Under the seat of a swivel stool, two crossed bearers carry the swivel's lower plate. This one runs fore and aft.

Datum: the swivel's axis, and the level face on which the plate lies.
- Front and rear aprons: inner faces 270.6 mm apart at 10 mm below the datum face, leaning 4° inward at the top. Each has a flat mortise 48 wide, 10 high and 15.5 deep, centred there.
- The other bearer crosses at the middle, 20 thick and 60 wide, with its top in the datum face. Its underside has a notch 10 deep and 60.15 wide.
- The plate bears from 88 to 133 mm out, and has an M6 bolt at 113 mm on each side.
- A key must pass upward to bolts 80 mm sideways and 80 mm fore and aft of the axis.
- Loads: 275 N on each end; or 865 N down at one bolt with 515 N up at the other.
- 500 a year, for indoor use.

Laid flat, a beech bar 60 × 20 gives the plate a broad seat and leaves the corners open for the key. Its upper half is cut away over the crossing, so that both bearers finish level and the plate lies flat.

The cut leaves 10 mm of thickness, which is enough because the loads come in near the ends. With the plate bearing at 88 mm, 275 N × 47 mm = 13 Nm, or 13 MPa in the thin part. The uneven bolt loads give about 7 MPa at the edge of the cut.

An 8 mm hole at each bolt takes the barrel of an M6 T-nut, pushed in from below, so the thread is steel and the bolt can be undone again and again. The tenons are 15 long with round edges, and their shoulders follow the aprons' 4° lean. The bar is sawn from moulded stock, then tenoned, halved and drilled.

CAD program (OpenSCAD, mm):

```openscad
// Bearer, drawn with its length along X and its top up; the origin is on the swivel's axis, 10 mm below the face on which the plate lies.

$fn = 96;

EASE = 2; // radius of eased edges
// round-edged tenons with chamfered tips
TENON_T = 10;
TENON_L = 15;
TENON_LEAD = 1;
GLUE_PLAY = 0.15;
BASE_H = 670;
BASE_TOP = 325;
SPLAY = 4;
LEG = 38;
RAIL_T = 20;
// two bearers halved into a cross, which leaves the corners free
BEARER_W = 60;
BEARER_TENON = 48;
SWIVEL_H = 22;
SWIVEL_HOLES = 160;
NUT_D = 8;
SEAT_GAP = 6;
SLOPE = tan(SPLAY);
SEAT_Z = BASE_H + SEAT_GAP;
SWIVEL_Z = SEAT_Z - SWIVEL_H;
BEARER_Z = SWIVEL_Z - RAIL_T / 2;
BEARER_NUTS = [for (side = [-1, 1]) [side * SWIVEL_HOLES / sqrt(2), 0]];
eps = 0.01;

// From the middle of the stool to a leg's axis, along X or Y, at height z.
function spread(z) = (BASE_TOP - LEG) / 2 + (BASE_H - z) * SLOPE;

half = spread(BEARER_Z) - RAIL_T / 2 / cos(SPLAY);
low = half + RAIL_T * SLOPE;
high = half - RAIL_T * SLOPE;

module shoulders() {
    rotate([90, 0, 0])
        linear_extrude(2 * BEARER_W, center = true)
            polygon([[-low, -RAIL_T], [low, -RAIL_T], [high, RAIL_T], [-high, RAIL_T]]);
}

// eased stick, cut to length along the splayed shoulders
module stick() {
    intersection() {
        rotate([90, 0, 90])
            linear_extrude(2 * (half + RAIL_T), center = true)
                offset(r = EASE) offset(delta = -EASE)
                    square([BEARER_W, RAIL_T], center = true);
        shoulders();
    }
}

// round-edged tenon, rising along Z from its shoulder
module tenon() {
    d = TENON_T - GLUE_PLAY;
    y = (BEARER_TENON - GLUE_PLAY - d) / 2;
    hull()
        for (side = [-1, 1])
            translate([0, side * y, 0]) {
                translate([0, 0, -eps])
                    cylinder(h = TENON_L - TENON_LEAD + eps, d = d);
                translate([0, 0, TENON_L - TENON_LEAD])
                    cylinder(h = TENON_LEAD, r1 = d / 2, r2 = d / 2 - TENON_LEAD);
            }
}

module bearer() {
    difference() {
        union() {
            stick();

            // tenons, square to the shoulders
            for (side = [-1, 1])
                translate([side * half, 0, 0])
                    rotate([0, side * (90 - SPLAY), 0])
                        tenon();
        }

        // halving joint and nut holes
        translate([0, 0, RAIL_T / 2])
            cube([BEARER_W + GLUE_PLAY, BEARER_W + 2 * eps, RAIL_T], center = true);
        for (p = BEARER_NUTS)
            translate(p)
                cylinder(h = 2 * RAIL_T, d = NUT_D, center = true);
    }
}

bearer();
```
